- Joins the two handles of a breaker so that one finger moves both, with up to 30 N.
- Datum: the handles' common axis. The handles stand side by side at 18 mm pitch.
- Each handle's arm is 4 mm thick and 16 mm wide, with a round end 15.4 mm from the axis. Underneath, a groove 0.6 mm deep crosses it from 8.6 to 10.4 mm.
- The arms swing from 34° below straight forward to 44° above. The flat case front lies 3.5 mm in front of the axis, and a cabinet door 27 mm in front.
- The two poles are 36 mm wide together; the bar may not reach past them.
- It is fitted once, from the front, after the poles are joined.
- Indoors, 4,000 operations, 500,000 a year.

One push from the front should fit it, so the bar is a channel that snaps over both arms. PA6 lets the wall spring over the arm, if the barb stands well away from the web between the arms. A barb for each handle stands 0.5 mm into the channel and drops into the arm's groove.

The channel is 4.1 mm wide for the 4 mm arms, with 1.2 mm walls. The bar is 34 mm long, and a web fills most of the 2 mm between the arms. Half the finger's force, 15 N, has only that short gap to cross to reach the second handle.

The barbs start 6.3 mm from this web, which holds the walls together. To pass the arm the wall must give 0.4 mm there, as a cantilever 1.5 × 1.2 × 0.4 / 6.3² = 1.8% strain, against the 5% or so that PA6 bears in a snap. Only 1.3 mm from the web the same sum would give 43%; even if give at the root took off two thirds, that would be far too much. So the barbs stand 7.2 to 10.5 mm and their windows 7 to 10.7 mm from the bar's middle, where the arm's groove runs too.

Its mouth ends 9.2 mm from the axis. At 44° the mouth's corner then passes 0.8 mm in front of the case: 9.2 cos 44° - 3.35 sin 44° = 4.3 mm, against 3.5. The front of the bar reaches 16.65 mm, well inside the door.

It is injection moulded along the arm's direction. Pins through two windows in the front form the backs of the barbs, which saves slides.

The model, in build123d:

```python
"""Tie bar."""

from build123d import *

PITCH = 18
DRAFT = 0.6
HALF = PITCH / 2
ARM_T = 4
TIP_TO = 15.4
TIP_HALF = 8
BAR_WALL = 1.2
BAR_INNER, BAR_MOUTH, BARB = ARM_T / 2 + 0.05, -9.2, -10.3


def shape(points):
    with BuildSketch(mode=Mode.PRIVATE) as sketch:
        with BuildLine():
            Polyline(points, close=True)
        make_face()
    return sketch.sketch


def box(u0, u1, v0, v1, r=0):
    with BuildSketch(mode=Mode.PRIVATE) as sketch:
        with Locations(((u0 + u1) / 2, (v0 + v1) / 2)):
            RectangleRounded(abs(u1 - u0), abs(v1 - v0), r) if r else Rectangle(abs(u1 - u0), abs(v1 - v0))
    return sketch.sketch


def discs(d, *centres):
    with BuildSketch(mode=Mode.PRIVATE) as sketch:
        with Locations(*centres):
            Circle(d / 2)
    return sketch.sketch


def pad(profiles, start, end, mode=Mode.ADD, taper=DRAFT, true_at=None, plane=Plane.YZ, less=()):
    """Extrudes profiles from start to end along the plane's normal, narrowing by the draft as it goes."""
    with BuildPart(mode=Mode.PRIVATE) as feature:
        with BuildSketch(plane.offset(start)):
            add(profiles)
            for hole in less:
                add(hole, mode=Mode.SUBTRACT)
        extrude(amount=end - start, dir=plane.z_dir)
    neutral = Plane(plane.offset(start if true_at is None else true_at).origin, z_dir=plane.z_dir * (end - start))
    solids = [solid.draft([face for face in solid.faces() if abs(face.normal_at().dot(plane.z_dir)) < 0.5], neutral, taper) if taper else solid
              for solid in feature.solids()]
    if mode != Mode.PRIVATE:
        add(solids, mode=mode)
    return Part(solids)


def cut(profiles, start, end, **options):
    pad(profiles, start, end, Mode.SUBTRACT, **options)


def bar_channel(r, flare=0.05):
    centre = ARM_T / 2 - TIP_TO
    return [discs(2 * r, (centre, 0)), shape([(centre, r), (BAR_MOUTH, r + flare), (BAR_MOUTH, -r - flare), (centre, -r)])]


def bar_windows():
    return pad([box(side * 7, side * 10.7, -BAR_INNER, 1) for side in (1, -1)], 18, -BARB, Mode.PRIVATE, true_at=-BARB, plane=Plane.XZ)


half, under = PITCH / 2 + TIP_HALF, -BAR_INNER
barb = shape([(BARB, under - 0.5), (BARB, under + 0.5), (BARB + 0.3, under + 0.5), (BAR_MOUTH, under), (BAR_MOUTH, under - 0.5)])
with BuildPart() as bar:
    pad(bar_channel(BAR_INNER + BAR_WALL, 0.1), -half, half, taper=0)
    for side in (1, -1):
        cut(bar_channel(BAR_INNER), side * (HALF - TIP_HALF - 0.1), side * half, taper=0)
        pad(barb, side * 7.2, side * 10.5, taper=0)  # well away from the web, so that the wall can spring
    add(bar_windows(), mode=Mode.SUBTRACT)
    pad(box(-half, half, -5, 5), -BAR_MOUTH, 18, Mode.INTERSECT, plane=Plane.XZ)

result = bar.part
```
